Design the plate on which a desk-top sorting cell stands. Datum: its middle at the underside, x right, y rear. It lies flat on a desk, within 600 × 450 mm and 1.8 kg.

These must stay put when it is carried level, yet lift out by hand (x × y, corners R3):
- panel 150 × 150 × 2 at (0, 17), its face below the plate's
- bin feet 83 × 98 at (−162.5, −136), (−162.5, −9), (146.5, −9), (146.5, 109)
- bin foot 95 × 101 at (−169.6, 109)
- box 52 × 72, corners R7, at (135, −151)

An arm base, 150 × 115, lies flush with the front edge at y −200. Its M4 screws come down at (±50, −178.5) and (±50, −106.5), 6 mm deep. Post brackets take M5 screws at (0, 158) and (±22, 180), 7 mm deep, tightened to 2 N m. 2,000 a year.

Things that must stay put yet lift out ask for pockets, so the plate needs depth at low weight. Cast acrylic, 500 × 400 × 8 mm, weighs about 1.5 kg after pocketing; aluminium of that shape would weigh 3.3 kg. At 2,000 a year it is routed from sheet, without a large mould.

Pockets are 5 mm deep over a 3 mm floor, and 6 over 2 for the box. Play is 0.5 mm a side, but 0.15 for the panel, which should not shift. Their corners, R3 or more, suit a 6 mm cutter. The panel lies 3 mm below the plate's face with 0.15 mm round it, so in a plain pocket no finger would get hold of it. An opening of 25 × 30 mm, its middle at (0, 102), therefore goes right through the plate at the pocket's rear edge. Of its length, 25 mm lies behind the panel and lets a fingertip down to the desk; 5 mm lies under the panel, where the 3 mm of height is enough for a fingernail to catch the edge and tip the panel up. A round hole of 25 mm centred on the pocket's edge would leave only 12.5 mm behind the panel, which is tight for a fingertip.

Acrylic cracks round cut threads, so the screws run into flanged brass inserts from below. Slots 2.4 mm deep hold each hexagon flange by two flats and leave 5.6 mm of sheet to be squeezed. At 2 N m an M5 screw pulls about 2,000 N, or 13 MPa under a flange 16 mm across flats. The top edges have 0.5 mm chamfers. The front edge has a notch of 68 × 6 mm.

CAD program (CadQuery, mm):

```python
"""Baseplate."""

import math
import cadquery as cq

PLATE_W, PLATE_D, PLATE_T, PLATE_R, PLATE_EDGE = 500, 400, 8, 5, 0.5
NOTCH_W, NOTCH_D, NOTCH_R = 68, 6, 2.8
POCKET_R, POCKET_PLAY, ZONE_PLAY = 3, 0.5, 0.15  # panel, bins and pump lie in pockets; the play is on each side
POCKET_FLOOR, BOX_FLOOR = 3, 2
ZONE = 150
ZONE_Y = 17
FINGER_W, FINGER_L, FINGER_UNDER = 25, 30, 5  # opening at the panel's rear edge, and how far it reaches under the panel
BASE_D = 115
BASE_Y = (BASE_D - PLATE_D) / 2
BASE_SCREW_GRID = (100, 72)
FLANGED = {4: (7, 13), 5: (9, 16)}  # thread: sleeve, flange across its flats
FLANGE_SEAT = 2.4
FLANGED_PLAY = 0.1
PROFILE = 20
POST_Y = 180
LEG_HOLE = 12
FOOT_TURNS = (0, 90, -90)
BIN_L = 83
BIN_LIP_X = 43
BIN_POCKET = (83, 98)
BINS = ((-164, -136, 0), (-164, -9, 0), (148, 109, 180), (148, -9, 180))  # x, y, turn
TRAY_POCKET = (95, 101)
TRAY_AT = (-170, 109)
BOX_W = 52
BOX_L = 72
BOX_R = 7
BOX_AT = (135, -151)


def grid(pitch, middle=(0, 0)):
    """The four corners of a rectangular pattern."""
    return [(middle[0] + i * pitch[0] / 2, middle[1] + j * pitch[1] / 2) for i in (-1, 1) for j in (-1, 1)]


FOOT_REACH = PROFILE / 2 + LEG_HOLE
FOOT_HOLES = [(FOOT_REACH * math.sin(math.radians(turn)), POST_Y - FOOT_REACH * math.cos(math.radians(turn))) for turn in FOOT_TURNS]
BASE_SCREWS = grid(BASE_SCREW_GRID, (0, BASE_Y))
PLATE_INSERTS = {4: BASE_SCREWS, 5: FOOT_HOLES}
BIN_MIDDLE = (BIN_LIP_X - BIN_L / 2) / 2 + 0.7  # of its pocket


def pocket(length, width, radius, play, floor, places):
    return length + 2 * play, width + 2 * play, radius + play, floor, places


POCKETS = {  # length, width, corner radius, floor, middles
    "camera zone": pocket(ZONE, ZONE, POCKET_R, ZONE_PLAY, POCKET_FLOOR, [(0, ZONE_Y)]),
    "pump box": pocket(BOX_W, BOX_L, BOX_R, POCKET_PLAY, BOX_FLOOR, [BOX_AT]),
    "small bin": pocket(*BIN_POCKET, POCKET_R, POCKET_PLAY, POCKET_FLOOR, [(x + BIN_MIDDLE * math.cos(math.radians(turn)), y) for x, y, turn in BINS]),
    "loading bin": pocket(*TRAY_POCKET, POCKET_R, POCKET_PLAY, POCKET_FLOOR, [(TRAY_AT[0] + 0.4, TRAY_AT[1])])}


def rounded_blocks(length, width, radius, height, places, z=0):
    """Blocks with rounded upright edges, standing at height z."""
    return cq.Workplane("XY", origin=(0, 0, z)).pushPoints(places).rect(length, width).extrude(height).edges("|Z").fillet(radius)


def flange_recess(thread):
    """Length, width and corner radius of the slot that holds an insert's flange by two flats."""
    flats = FLANGED[thread][1]
    return math.ceil(flats / math.cos(math.radians(30)) + 0.5), flats + 2 * FLANGED_PLAY, POCKET_R


plate = (
    rounded_blocks(PLATE_W, PLATE_D, PLATE_R, PLATE_T, [(0, 0)])
    .cut(cq.Workplane("XY").center(0, -PLATE_D / 2).rect(NOTCH_W, 2 * NOTCH_D).extrude(PLATE_T))
    .edges("|Z")
    .filter(lambda e: abs(e.Center().x) < NOTCH_W)
    .fillet(NOTCH_R)
)
for length, width, radius, floor, places in POCKETS.values():
    plate = plate.cut(rounded_blocks(length, width, radius, PLATE_T, places, floor))

# right through, so that a fingernail catches the panel's edge from below
finger_at = (0, ZONE_Y + ZONE / 2 - FINGER_UNDER + FINGER_L / 2)
plate = plate.cut(rounded_blocks(FINGER_W, FINGER_L, POCKET_R, PLATE_T, [finger_at]))
plate = plate.faces(">Z").edges().chamfer(PLATE_EDGE)

for thread, places in PLATE_INSERTS.items():
    plate = plate.cut(rounded_blocks(*flange_recess(thread), FLANGE_SEAT, places))
    plate = plate.cut(cq.Workplane("XY").pushPoints(places).circle((FLANGED[thread][0] + FLANGED_PLAY) / 2).extrude(PLATE_T))

result = plate
```
